A steel ring rolls round four magnetised arms and is clamped by two of them at a time. Your part is the outer end of an arm, which passes the flux to the ring and is what the ring rolls on.

Measured from the motor's axis along the arm:

- The magnet pair ends at 2.905 mm in a flat face 2.2 x 2.2 mm, its corners rounded to 0.3 mm. Allow a 0.005 mm bond line.
- A coil of fine enamelled wire is wound round the arm after gluing and covers it out to 3.08 mm.
- The ring's bore is 8.0 mm nominal. The diameter over all four arms must be 0.075 mm less. Core and magnets are ground or lapped to ±0.003 mm, and nothing is cut after gluing; the ring's reamer can be chosen from 7.97 to 8.03 mm to suit the finished stator.
- The ring's plain bore covers the arm's full height.

The arm carries about 1 T, pulls with 2 N and takes up to 0.3 N sideways. It gets to 85 °C. Yearly need: 40.

The flux is given by the magnets, so the pull depends on the face that it leaves through: F = Φ²/2μ0A. A broader head would spread the flux and pull less. I therefore carry the magnets' section, 2.2 x 2.2 mm, straight out to the ring. The long edges are rounded to 0.3 mm, like the magnets', to spare the wire's enamel.

Mild steel S235 carries 1 T easily and is cheap to mill. The piece is milled on the end of a square bar and sawn off, with stock left on both working faces.

The seat is ground flat, 2.91 mm from the axis. The crown is an arc of 3.9625 mm radius about the motor's axis, half of 7.925 mm, which makes the tip 1.05 mm long in the middle. Because 0.075 mm is the whole working difference, milling alone is too coarse. The four crowns of a stator are ground together on an arbor, before gluing, so that every tip measures the same from seat to crown, within ±0.003 mm. That alone doesn't settle the diameter over the glued arms: across it lie five ground pieces at ±0.003 mm and four bond lines that may each be out by 0.0025 mm, together 0.025 mm at worst, a third of the working difference. So the stator is measured after gluing, and the ring's reamer is chosen to leave 0.075 mm.

The part in OpenSCAD (millimetres):

```openscad
// Pole tip. Drawn about the motor's axis; the ring rolls on its crown.

$fn = 96;

ROTOR_BORE = 8.0;
WOBBLE = 0.075;  // bore less stator diameter
STATOR_D = ROTOR_BORE - WOBBLE;
CORE_SIDE = 2.8;
ARM_WIDTH = 2.2;
ARM_HEIGHT = 2.2;
ARM_EDGE = 0.3;  // spares the wire's enamel
MAGNET_LENGTH = 1.5;
BOND_LINE = 0.005;  // thin epoxy between ground faces, closed by the magnets' own pull
MAGNET_MIDDLE = CORE_SIDE / 2 + BOND_LINE + MAGNET_LENGTH / 2;
TIP_ROOT = MAGNET_MIDDLE + MAGNET_LENGTH / 2 + BOND_LINE;

module rectangle_rounded(width, height, radius) {
    offset(r = radius)
        square([width - 2 * radius, height - 2 * radius], center = true);
}

module tip() {
    intersection() {
        translate([TIP_ROOT, 0, 0])
            rotate([90, 0, 90])
                linear_extrude(height = STATOR_D / 2)
                    rectangle_rounded(ARM_WIDTH, ARM_HEIGHT, ARM_EDGE);
        cylinder(d = STATOR_D, h = 2 * ARM_HEIGHT, center = true, $fn = 360);
    }
}

tip();
```
